Some connectors are fed by a flexible cord and others through metal conduit. With a cord, the metal conduit thread at the rear must be covered, so that it neither cuts the jacket nor touches it. Datum: the entry's outer end face, z inward.
- Entry: straight thread 3/4-14, 26.4 mm major diameter, 23.9 mm drilled bore, 18 mm long and open at both ends.
- Inner end: a clamp ring slides against the metal at z 18 and must not be touched.
- Cord: up to 18.5 mm, bent sideways in use.
- An electrician must be able to take the piece out with a spanner and fit conduit in its place.
- Outdoors; no sealing duty.
- 50,000 a year.

Covering metal calls for an insulator, and the piece carries little load, so PA6 V0 is enough. Two slides in the injection mould form the outside thread and the core forms the bore, which leaves no machining.

The bore is 20 mm at the inner end and opens slightly outward, so an 18.5 mm cord passes freely. Its outer edge is rounded by 2.5 mm, and a cord pulled sideways bends over that instead of a corner.

The thread is 14 mm long. Ahead of it a plain nose, 23.4 mm across, lines the rest of the entry. The piece stops at z 17.5, which leaves 0.5 mm before the clamp ring.

An eight-sided head, 30 mm across flats and 3 mm thick, stays outside. It takes a spanner, and stops the liner against the end face.

CAD program (CadQuery, mm):

```python
"""Entry liner. Lines the adapter's thread and gives a cord a round mouth. It is unscrewed where a conduit fitting takes its place."""

from math import cos, pi, radians, tan
import cadquery as cq

WALL, DRAFT, PLAY = 2.5, 0.6, 0.25
ADAPTER_T = 7
HUB_L = 6
SPIGOT_L = 5
NPT_D = 26.4
NPT_DRILL = 23.9
ENTRY_L = HUB_L + ADAPTER_T + SPIGOT_L
LINER_BORE_R, LINER_THREAD_L, LINER_FLATS, LINER_HEAD = 10, 14, 30, 3


def turned(points):
    """Revolves an outline of (radius, z) about z."""
    return cq.Workplane("XZ").polyline(points).close().revolve(360, (0, 0), (0, 1))


def cored(d, z0, z1, draft=DRAFT):
    """A hole of diameter d at z0 that widens by the draft toward z1."""
    mouth_r = d / 2 + abs(z1 - z0) * tan(radians(draft))
    return cq.Workplane("XY", origin=(0, 0, z1)).circle(mouth_r).extrude(z0 - z1, taper=draft)


def octagon(flats, corner):
    return cq.Sketch().regularPolygon(flats / 2 / cos(pi / 8), 8).vertices().fillet(corner).reset()


length, nose_r = ENTRY_L - 2 * PLAY, NPT_DRILL / 2 - PLAY

result = (
    cq.Workplane("XY")
    .placeSketch(octagon(LINER_FLATS, 1))
    .extrude(-LINER_HEAD, taper=DRAFT)
    .union(turned([(0, 0), (NPT_D / 2, 0), (NPT_D / 2, LINER_THREAD_L), (nose_r, LINER_THREAD_L + 1), (nose_r - 0.1, length), (0, length)]))
    .cut(cored(2 * LINER_BORE_R, length, -LINER_HEAD))
    .faces("<Z")
    .edges(cq.selectors.NearestToPointSelector((0, 0, -LINER_HEAD)))
    .fillet(WALL)
)
```
